A watch tells day from night by a disc that turns once in 24 hours behind a fixed mask. Design the disc. Heights are from the front face of the brass wheel that carries it.

- The wheel is plain and unpierced, 9.1 mm over its teeth. Its arbor is 1.0 mm thick and passes through the disc.
- The wearer sees the disc through a round opening of 4.2 mm radius on the same axis, its back edge 1.0 mm up; no edge may show.
- A pinion beside it reaches to 4.8 mm from the axis. The wheel under that pinion drives the brass one: its teeth reach to 4.28 mm from the axis, and their front is level with the brass wheel's.
- The dial's back is 0.5 mm up.
- Day and night must be told apart at a glance, without fine printing, on a dark blue ground.
- Only its own weight loads it. Dry, behind glass.
- 50,000 a year.

Printing is ruled out, so the marks are holes. A sun with 15 rays on one half and 15 stars on the other are pierced through the disc, and the brass wheel behind shines through them. One press tool makes outline and marks in sheet brass, which is then tumbled and lacquered blue on its front alone.

The sheet is 0.2 mm thick, which leaves 0.3 mm to the dial. Piercing wants webs no thinner than the sheet, and that sets the pattern: 0.21 mm between the rays at their inner ends, and 0.25 mm between the sun and the centre hole.

The radius is 4.35 mm, 0.15 mm more than the opening, so the edge is hidden from straight in front, though a view more than about 10 degrees aslant can catch it, which misses the need; the disc clears the pinion by 0.45 mm. Its rim laps the driving wheel's teeth by 0.07 mm with no gap in height, so the two can rub. Only the parts' own weight presses them together, so the drag is slight, but lacquer would wear off there as dust: the disc's back must stay bare. To hide the edge, the radius must grow to 4.65 mm, which still clears the pinion by 0.15 mm and hides it up to 29 degrees aslant. The opening's back edge must also come down to the level of the dial's back, 0.5 mm up, which makes that 56 degrees; a still flatter view can catch it. The centre hole is 1.1 mm, 0.05 mm clear of the arbor all round. The disc is glued flat to the wheel.

CAD program (CadQuery, mm):

```python
"""Day disc."""

import math
import cadquery as cq


def polar(r, angle, about=(0, 0)):
    a = math.radians(angle)
    return about[0] + r * math.cos(a), about[1] + r * math.sin(a)


DAY_SIGHT = 4.2
SUN, SUN_R, RAYS = (0, 1.95), 1.15, 15
STARS = [(-3, -1.3, 0.42), (-2, -1.4, 0.28), (-1.2, -1, 0.28), (-2.6, -2.3, 0.28), (-1.8, -3, 0.36), (-0.6, -2.1, 0.3), (-0.9, -3.6, 0.3),
         (0.3, -3.6, 0.36), (0.6, -2.3, 0.3), (1.1, -2.9, 0.24), (1.7, -3.3, 0.28), (2.8, -2.4, 0.34), (1.8, -1.3, 0.3), (2.7, -1.4, 0.22), (3.4, -0.9, 0.28)]
WHEEL_T = 0.2

profile = (
    cq.Workplane("XY")
    .circle(DAY_SIGHT + 0.15)
    .circle(0.55)
    .moveTo(*SUN)
    .circle(SUN_R)
)
for angle in [90 + 15 * (k - RAYS // 2) for k in range(RAYS)]:
    reach = 1.95 + 1.4 * (1 - math.sin(math.radians(angle)))
    start, end = SUN_R + 0.3, min(reach, 3.3)
    profile = (
        profile.moveTo(*polar((start + end) / 2, angle, SUN))
        .slot2D(end - start + 0.17, 0.17, angle)
    )
for x, y, r in STARS:
    profile = profile.polyline(
        [polar(r / (1 + k % 2), 90 + 36 * k, (x, y)) for k in range(10)]
    ).close()

result = profile.extrude(WHEEL_T)
```
